Four flexible posts carry the floating shell of a robotic mower. This is a post's top end: a joint that snaps into the shell and sits on a bending spring. Datum: post axis, z up from the chassis lid, mm.

Below is a close-wound spring, 13.6 outside, 1.8 wire, ending at z 32; it is to be bonded to this part. Above, a rubber socket, pressed into a blind tube in the shell, takes a 10 mm ball centred at z 48; its lip is 8.1 across at z 45.1. A rubber boot's cuff, 15.1 in bore, grips it from z 32 to 35 and must seal.

In a collision the post leans by up to 26° while the shell stays level. When someone lifts the mower by its shell, each post pulls with up to 31 N. Damp air, 0 to 40 °C. Annual need: 80,000.

The ball is pushed through rubber and then swivels in it, so the material must be tough and smooth: PA6, injection moulded. A ball above a neck is an undercut, which calls for a split mould.

The spigot is 9.94 across in the spring's 10 mm bore. This centres the head and leaves a thin film for the epoxy. A 16 mm flange, 3 thick, rests on the last coil, and its rim stretches the 15.1 cuff by about 6 per cent for the seal.

The neck narrows from 6.0 to 5.6 across at the ball. It clears the socket's lip up to a lean of about 20°; at 26° it presses some 0.5 mm into the lip, and the rubber gives way. A core pin from below leaves a bore of about 2 through neck and ball, which thins the thickest section. The bore opens into the shell's blind tube, so no rain gets past the boot that way. What remains of the neck is 22 mm², so 31 N makes only 1.4 MPa. The cone below the neck spreads the bending into the flange.

The model, in build123d:

```python
"""Post head."""

import math
from build123d import *

DRAFT = 1
POST_SPRING = (10, 32)
POST_BALL = 10
POST_BALL_Z = 48
POST_NECK = 5.4
BUMP_SPRING = (1.8, 13.6, POST_SPRING[1] - POST_SPRING[0])  # the four hold the shell against its pull of 7 N on a 40% slope
SPIGOT_R = BUMP_SPRING[1] / 2 - BUMP_SPRING[0] - 0.03  # room for the epoxy


def lean(height, draft=DRAFT):
    return abs(height) * math.tan(math.radians(draft))


def post(d, tip, root, at=(0, 0), draft=0.6):
    """A drafted boss or core pin along z, d across at its tip."""
    place = Plane((at[0], at[1], tip), z_dir=(0, 0, root - tip))
    return Solid.make_cone(d / 2, d / 2 + lean(root - tip, draft), abs(root - tip), place)


def pin(d, mouth, end, at=(0, 0)):
    """A core pin along z, d across at the mouth of its hole."""
    return post(d - 2 * lean(end - mouth, 0.55), end, mouth, at, 0.55)


def section(*points):
    """An upright face through (radius, z) or (x, z) corners, to revolve or extrude."""
    return Face(Wire.make_polygon([(r, 0, z) for r, z in points]))


_, seat = POST_SPRING
with BuildPart() as head:
    revolve(section((0, seat - 7), (4.2, seat - 7), (SPIGOT_R, seat - 6), (SPIGOT_R, seat), (8, seat), (8, seat + 3), (POST_NECK / 2 + 1.5, seat + 3), (POST_NECK / 2 + 0.3, seat + 5), (POST_NECK / 2, POST_BALL_Z), (0, POST_BALL_Z)), Axis.Z)
    with Locations((0, 0, POST_BALL_Z)):
        Sphere(POST_BALL / 2)
    add([pin(4, seat - 8, seat + 1), pin(2.2, seat, POST_BALL_Z + POST_BALL)], mode=Mode.SUBTRACT)

result = head.part
```
